One of two parallel links that raise a pipe crawler's camera. It also carries the lifting actuator on its back. Datum: lower pivot; x across, y to the back, z along the link.

- Pivots at z 0 and 228.6, on 10 mm pins held in forks 46.6 mm wide inside.
- Actuator pin, 10 mm, at y 43, z −6. The actuator is 34 mm square to 120 mm from its pin, then 27 mm round to 208. It leans from 4.6° backward to 6.4° toward the link. A cable block stands out from its side to x 54, 56 to 96 mm from the pin and from 0.5 mm behind the actuator's axis, so it passes over one wall of the link.
- Actuator force up to 1,200 N. With the link low, it pushes on the camera's carrier at y 61. The other link meets the carrier at y −106, and the carrier's weight lies about 160 mm beyond the top pivot.
- The link swings from 1° to 88° above level. When it lies low, raised chassis arms fill the space in front from z 9.5 to 137, up to planes through x ±8.7, y 0 and x ±22.2, y 14.
- Cable clips on both sides at y 21, z 58, M4.
- Dirty water; 60 a year.

The link must hold an actuator and still fold between two sloping arms. I mill it from 6061 as a channel 44.4 mm wide, open to the back.

- The channel is 35 mm wide with its floor at y 12.3. The leaning actuator's square end clears that floor by 0.5 mm.
- From z 138 the floor is slotted 25 mm wide, because the round tube dips below it.
- The front is a keel with 45° flanks and a 15 mm flat, about 0.5 mm clear of the arms. The hub is only 18 mm across for the same reason.
- Both pivots are bored 12 mm for flanged bushes. The actuator's pin is clamped in 10 mm bores.

At 1,200 N the top pivot takes about 228 N sideways. That alone bends each 4.7 × 17.6 mm wall to 42 MPa at the slot's start. With the link low, the top pivot also pulls along the link with about 2,400 N: half balances the actuator, half the other link. This pull runs 21 mm in front of the walls' middle and bends them the other way. It tells most near the top pivot, at z 205, where bending and pull together make about 110 MPa. 6061-T6 yields at about 275 MPa, so the walls hold 2.5 times over. The thinnest place is 1.6 mm, between channel corner and flank.

The part in build123d (millimetres):

```python
"""Rear link. A channel for the actuator, with a keeled front that folds between the raised wings."""

import math
from functools import cache
from build123d import *

LEAD_IN = 0.5
PIN_D = 10
BUSH_D = 12
MAST_L = 228.6
MAST_X = 22.2
MAST_R = 11.1
CHANNEL_X, CHANNEL_FLOOR, CHANNEL_TOP = 17.5, 12.3, 30
REAR_HUB_R, MAST_KEEL = 9, (8.5, 206)  # the rear link's hub and the run of its keeled front, both clear of the raised wings
BASE_PIN = (43, -6)  # the actuator's, on the rear link
CLIP = (21, 58)
X, Y, Z, CUT = Vector(1, 0, 0), Vector(0, 1, 0), Vector(0, 0, 1), Mode.SUBTRACT


def at(point, way=Z, x_dir=None):
    """A place whose z points along way."""
    return Location(Plane(origin=point, z_dir=way, x_dir=x_dir or (Y if abs(Vector(way).X) > 0.9 else X - Vector(way) * Vector(way).X)))


def joined(bends):
    """The face inside a ring of arcs (start, middle, end) with straight lines between them."""
    edges = []
    for (a, m, b), (c, _, _) in zip(bends, bends[1:] + bends[:1]):
        straight = (b - c).length > 1e-4
        if (a - b).length > 1e-4:
            edges.append(Edge.make_three_point_arc(a, m, b if straight else c))
        if straight:
            edges.append(Edge.make_line(b, c))
    with BuildSketch() as sketch:
        make_face(edges)
    return sketch.sketch


def outline(*corners):
    """A polygon of corners (u, v), or (u, v, radius) where one is rounded."""
    points, bends = [Vector(c[0], c[1]) for c in corners], []
    for k, (p, corner) in enumerate(zip(points, corners)):
        if len(corner) == 2:
            bends.append((p, p, p))
            continue
        a, b, r = (points[k - 1] - p).normalized(), (points[(k + 1) % len(points)] - p).normalized(), corner[2]
        half = math.acos(a.dot(b)) / 2
        bends.append((p + a * (r / math.tan(half)), p + (a + b).normalized() * (r / math.sin(half) - r), p + b * (r / math.tan(half))))
    return joined(bends)


def wrap(*circles):
    """A band led anticlockwise round circles (u, v, radius); a negative radius makes a hollow, 0 a corner."""
    normals, bends = [], []
    for (u, v, r), (p, q, s) in zip(circles, circles[1:] + circles[:1]):
        normals.append(math.atan2(q - v, p - u) - math.acos(max(-1, min(1, (r - s) / math.hypot(p - u, q - v)))))
    for k, (u, v, r) in enumerate(circles):
        start, turn = normals[k - 1], (normals[k] - normals[k - 1]) % math.tau - (math.tau if r < 0 else 0)
        bends.append(tuple(Vector(u + r * math.cos(start + f * turn), v + r * math.sin(start + f * turn)) for f in (0, 0.5, 1)))
    return joined(bends)


def frame(u0, v0, u1, v1, r=0, grow=0):
    """A rectangle between two corners, rounded by r and grown all round."""
    u0, u1, v0, v1 = min(u0, u1) - grow, max(u0, u1) + grow, min(v0, v1) - grow, max(v0, v1) + grow
    return outline(*[(u, v, r + grow) if r else (u, v) for u, v in ((u0, v0), (u1, v0), (u1, v1), (u0, v1))])


def along_x(sketch, a, b, mode=Mode.ADD):
    """Extrudes a sketch in y and z from x = a to b."""
    extrude(Plane.YZ.offset(a) * sketch, amount=b - a, dir=X, mode=mode)


def along_y(sketch, a, b, mode=Mode.ADD):
    """Extrudes a sketch in x and z from y = a to b."""
    extrude(Plane.XZ.offset(-a) * sketch, amount=b - a, dir=Y, mode=mode)


def along_z(sketch, a, b, mode=Mode.ADD):
    extrude(Plane.XY.offset(a) * sketch, amount=b - a, dir=Z, mode=mode)


def turned(*corners, axis=Axis.Z, mode=Mode.ADD):
    """Revolves an outline of (radius, place along the axis)."""
    revolve((Plane.XZ if axis == Axis.Z else Plane.XY) * outline(*corners), axis, mode=mode)


@cache
def cutter(*profile):
    with BuildPart() as tool:
        turned((0, profile[0][1]), *profile, *([(0, profile[-1][1])] if profile[-1][0] else []))
    return tool.part


def sunk(points, way, *profile):
    """Cuts a hole of (radius, depth) steps at each point, going in along way."""
    add([at(p, way) * cutter(*profile) for p in points], mode=CUT)


def point_of(d):
    return d / 2 * math.tan(math.radians(20))


def drilled(points, way, d, depth):
    sunk(points, way, (d / 2, 0), (d / 2, depth), (0, depth + point_of(d)))


def bored(points, way, d, depth, through=False):
    """A seat with a lead-in, at both ends if it goes through."""
    r = d / 2
    sunk(points, way, (r + LEAD_IN, 0), (r, LEAD_IN), *([(r, depth - LEAD_IN), (r + LEAD_IN, depth)] if through else [(r, depth)]))


eye, flat, fork, blend = 10, 7.5, 12.5, 7
neck = (-blend, math.sqrt((REAR_HUB_R + blend) ** 2 - blend ** 2), -blend)
with BuildPart() as p:
    along_x(wrap((0, 0, REAR_HUB_R), (*BASE_PIN, eye), (CHANNEL_TOP + 20, 48, -20), (CHANNEL_TOP - 20, 205, 20), (0, MAST_L, MAST_R), (-blend, MAST_L - 16.7, -blend), neck), -MAST_X, MAST_X)
    along_z(frame(-CHANNEL_X, CHANNEL_FLOOR, CHANNEL_X, 60), -20, MAST_L + 20, CUT)
    along_y(frame(-fork, 138, fork, MAST_L + 20, 6.5), -20, 20, CUT)
    for k in (-1, 1):
        along_z(outline((k * (flat - 5), -5), (k * (MAST_X + 5), -5), (k * (MAST_X + 5), MAST_X + 5 - flat)), *MAST_KEEL, CUT)
    bored([(-MAST_X, 0, z) for z in (0, MAST_L)], X, BUSH_D, 2 * MAST_X, through=True)
    bored([(-MAST_X, *BASE_PIN)], X, PIN_D, 2 * MAST_X, through=True)
    drilled([(-MAST_X, *CLIP)], X, 4, 2 * MAST_X)

result = p.part
```
